This is the floor of a bench instrument that may weigh 80 kg: it carries everything inside and joins the front frame to the rear panel 687 mm behind it, between side panels 557 mm apart; 500 are needed a year. From the frame's middle (x right, y back, in mm), M4 screws hold frame and panel at x ±70 and ±210, 18 mm above the floor's underside, and below sit feet with M6 studs (±200; 45, 640) and the side panels' M4 screws (±240; 65, 345, 625). Above stand a lift frame on M6 screws (86, 211; 80, 383), a controller on M3 standoffs (-184, -46; 111, 200, 289), two M4 earth studs at (-140, 660) and (-110, 50), and, on M4 screws, a cable bracket (-18; 140, 218), a 24 V supply (-177.5, -102.5; 436, 604) and a laser supply (-30, 90; 485, 635).

The floor has to spread up to 80 kg over four feet, 80 x 9.81 / 4 = 196 N each, and offer two upright faces for the frame and the panel. I fold it from 2 mm galvanised DX51D. Laser cutting and a brake need no press tools, which suits 500 a year, and the zinc leaves bare metal under the earth studs.

All four edges turn up to 30 mm. The front and rear flanges are the faces for frame and panel; the side flanges stiffen the floor between feet 595 mm apart. Each flange ends 5 mm from its neighbour's outer face. The neighbour's bend takes up 4 mm of that, so the folds do not run into each other.

An M4 thread cut in 2 mm sheet would have fewer than three turns. The holes for frame, panel, side panels and feet are therefore sized for clinch nuts. Supplies, bracket and lift frame bring their own threads and get clearance holes of 4.5 and 6.6 mm.

CAD program (build123d, mm):

```python
"""Base pan. z = 0 is the bench under the feet; the floor's underside lies at z = 20."""

from build123d import *

DEPTH = 690
SHEET, PAN, FOOT = 1.5, 2, 20
FLOOR = FOOT + PAN
BACK = DEPTH - 2 * SHEET
PAN_HALF, PAN_TOP, PAN_ROW = 260, 50, 38
PAN_SCREWS = (-210, -70, 70, 210)
SIDE_SCREW_X = 240
SIDE_SCREWS = (-280, 0, 280)
FEET = [(x, y) for x in (-200, 200) for y in (45, 640)]
PAN_EARTHS = [(-140, 660), (-110, 50)]
BLOCK_X, BLOCK_Y = 156, 200
LEGS = [(x, y) for x in (-70, 55) for y in (-120, 183)]
BOARD_AT = (-115, 200, FOOT + 10)
BOARD_HOLES = [(x, y) for x in (-69, 69) for y in (-89, 0, 89)]
SUPPLY, SUPPLY_AT = (105, 218, 64), (-140, 520)
LASER_SUPPLY, LASER_SUPPLY_AT = (150, 200, 110), (30, 560)
RISER_X = -34
RISER_TIES = (140, 182, 218)
RISER_HOLES = [(RISER_X + 16, y) for y in RISER_TIES[::2]]
CUT = Mode.SUBTRACT
CLEAR = {3: 3.4, 4: 4.5, 5: 5.5, 6: 6.6}
CLINCH = {3: (4.2, 6.3, 1.5), 4: (5.4, 7.9, 2), 6: (8.7, 11, 4)}  # shank, body, height


def wall(y):
    """Upright plane at y, with x and z as its axes; it faces the front."""
    return Plane.XZ.offset(-y)


def bent(plane, points, start, end, t=SHEET, r=None):
    """A sheet whose middle runs through points, with inside radius r, from start to end along the plane's normal."""
    with BuildPart(mode=Mode.PRIVATE) as strip:
        with BuildLine(mode=Mode.PRIVATE) as middle:
            FilletPolyline(*points, radius=(r or t) + t / 2)
        with BuildSketch(plane.offset(start)):
            for side in (Side.LEFT, Side.RIGHT):
                add(Face(middle.wire().offset_2d(t / 2, side=side)))
        extrude(amount=end - start, dir=plane.z_dir)
    return strip.part


def pins(plane, points, d, depth):
    """Cutters for holes that go down from plane."""
    return [Solid.make_cylinder(d / 2, depth, Plane(plane.from_local_coords(p), z_dir=-plane.z_dir)) for p in points]


def unit_holes(size, centre=(0, 0)):
    """The four threads under a supply."""
    return [(centre[0] + a * (size[0] / 2 - 15), centre[1] + b * (size[1] / 2 - 25)) for a in (-1, 1) for b in (-1, 1)]


SIDE_NUTS = [(x, DEPTH / 2 + y) for x in (-SIDE_SCREW_X, SIDE_SCREW_X) for y in SIDE_SCREWS]
SUPPLY_HOLES = unit_holes(SUPPLY, SUPPLY_AT) + unit_holes(LASER_SUPPLY, LASER_SUPPLY_AT)
STANDOFFS = [(BOARD_AT[0] + x, BOARD_AT[1] + y) for x, y in BOARD_HOLES]
PAN_NUTS = [(x, PAN_ROW) for x in PAN_SCREWS]

m, z = PAN / 2, FOOT + PAN / 2
floor = Plane.XY.offset(FLOOR)
with BuildPart() as pan:
    add(bent(Plane.XZ, [(m - PAN_HALF, PAN_TOP), (m - PAN_HALF, z), (PAN_HALF - m, z), (PAN_HALF - m, PAN_TOP)], 2 * PAN + 1 - BACK, -2 * PAN - 1, PAN))
    add(bent(Plane.YZ, [(m, PAN_TOP), (m, z), (BACK - m, z), (BACK - m, PAN_TOP)], 2 * PAN + 1 - PAN_HALF, PAN_HALF - 2 * PAN - 1, PAN))
    add(pins(wall(0), PAN_NUTS, CLINCH[4][0], BACK) + pins(floor, SIDE_NUTS, CLINCH[4][0], PAN) + pins(floor, FEET, CLINCH[6][0], PAN), mode=CUT)
    add(pins(floor, [(BLOCK_X + x, BLOCK_Y + y) for x, y in LEGS], CLEAR[6], PAN), mode=CUT)
    add(pins(floor, SUPPLY_HOLES + RISER_HOLES, CLEAR[4], PAN) + pins(floor, STANDOFFS, CLINCH[3][0], PAN) + pins(floor, PAN_EARTHS, 4, PAN), mode=CUT)

result = pan.part
```
